Coolant must not enter the wiring box of a servo motor between the box's open back and its lid. The lid is 41 mm wide and 45.8 mm high. From its lower edge and centre line, four M2.5 screws sit at 5.8 and 42.3 mm, 17 mm to each side. Metal feet in the lid's corners, reaching in to 16 mm from the centre line and to 6.8 and 41.3 mm in height, hold the closed gap at 1.2 mm. The box's opening is 36 mm wide between 8.4 and 39.7 mm, narrows to 28.8 mm beside the lower screws and 27 mm beside the upper ones, and runs from 3 to 43.4 mm. A frame on the lid, 23 mm wide, enters it. The joint is opened for service; 2,000 are needed a year.

A flat joint with a fixed gap needs only sheet. I take 1.5 mm NBR, which withstands oily coolant; a gap of 1.2 mm squeezes it by a fifth. It is cut on a steel-rule die, which is cheap enough for 2,000 a year.

The seal line runs inside the four screws. Their holes then lie outside the sealed room and need no sealing of their own. For that the outline has notched corners, 15.65 mm from the centre line, which stay 0.35 mm clear of the feet.

The window follows the same line and leaves a web of 3.1 mm, or 2.6 mm along the top. That covers the box's rim, 2.5 mm wide at the sides, with 0.6 mm to spare inward. Round the screws the gasket bears on only 1.25 mm of the rim, or 0.9 mm if it lies against a foot on the other side. The seal is narrowest there, so the rim must be free of nicks. Along the top and bottom only 0.1 to 0.2 mm is spare, so the gasket has to be laid flush with the lid's edges there. At its narrow parts the window is 25.1 mm wide and lets the lid's frame pass with 1 mm on each side. The window's corners are rounded to 1 mm, so the web doesn't tear there when the lid is opened.

The part in FreeCAD (millimetres):

```python
"""Lid gasket, lying flat. x is measured from the lid's centre line; y is the height, and the lid's lower edge is at y = 7."""

import math
import FreeCAD as App
import Part
from FreeCAD import Vector

DIE_DRAFT = 1  # degrees
CLEAR = {2.5: 2.7, 3: 3.4, 4: 4.5, 5: 5.5, 6: 6.6}  # clearance holes
BOX_WIDE = 41
BOX_HIGH = 53.2
BOX_WALL = 2.5
LID_BOTTOM = 7
LID_SCREW = 2.5
LID_SCREW_Y = 17
LID_SCREW_Z = (12.8, 49.3)
GASKET = 1.5
GASKET_WEB = 3.1


def lean(depth, angle):
    return depth * math.tan(math.radians(angle))


def outline(points):
    """A face with square corners; the third number at a corner is the radius that rounds it."""
    arcs = []
    for i, (x, y, radius) in enumerate(points):
        corner = Vector(x, y, 0)
        before = Vector(*points[i - 1][:2], 0)
        after = Vector(*points[(i + 1) % len(points)][:2], 0)
        back = (before - corner).normalize() * radius
        ahead = (after - corner).normalize() * radius
        middle = corner + (back + ahead) * (1 - math.sqrt(0.5))
        arcs.append((corner + back, middle, corner + ahead))
    edges = []
    for i, (start, middle, end) in enumerate(arcs):
        edges.append(Part.LineSegment(arcs[i - 1][2], start).toShape())
        edges.append(Part.Arc(start, middle, end).toShape())
    return Part.Face(Part.Wire(edges))


BOX_ROOF = BOX_HIGH - BOX_WALL - 0.3
LID_TOP = BOX_HIGH - lean(BOX_WIDE / 2, DIE_DRAFT)


def cruciform(wide, narrow, bottom, low, high, top, radius=0.5):
    """A rectangle with its four corners notched out; it is symmetric about its second axis."""
    half = [(narrow, bottom), (narrow, low), (wide, low), (wide, high), (narrow, high), (narrow, top)]
    return [(way * x, y, radius) for way in (1, -1) for x, y in half[::way]]


def between_lid_feet(inside, beyond=0, radius=0.5):
    """The lid's outline without its corners, which are cut out so far inside the screws."""
    return cruciform(BOX_WIDE / 2 + beyond, LID_SCREW_Y - inside, LID_BOTTOM - beyond, LID_SCREW_Z[0] + inside, LID_SCREW_Z[1] - inside, LID_TOP + beyond, radius)


LID_GASKET_OUTLINE = between_lid_feet(CLEAR[LID_SCREW] / 2)
GASKET_EAR, WINDOW_SIDE = CLEAR[LID_SCREW] / 2 + GASKET_WEB, BOX_WIDE / 2 - GASKET_WEB
LID_GASKET_WINDOW = cruciform(WINDOW_SIDE, LID_SCREW_Y - GASKET_EAR, LID_BOTTOM + GASKET_WEB,
                              LID_SCREW_Z[0] + GASKET_EAR, LID_SCREW_Z[1] - GASKET_EAR, BOX_ROOF - 0.2, 1)

sheet = outline(LID_GASKET_OUTLINE).extrude(Vector(0, 0, GASKET))
window = outline(LID_GASKET_WINDOW).extrude(Vector(0, 0, GASKET))

result = sheet.cut(window)
Part.show(result)
```
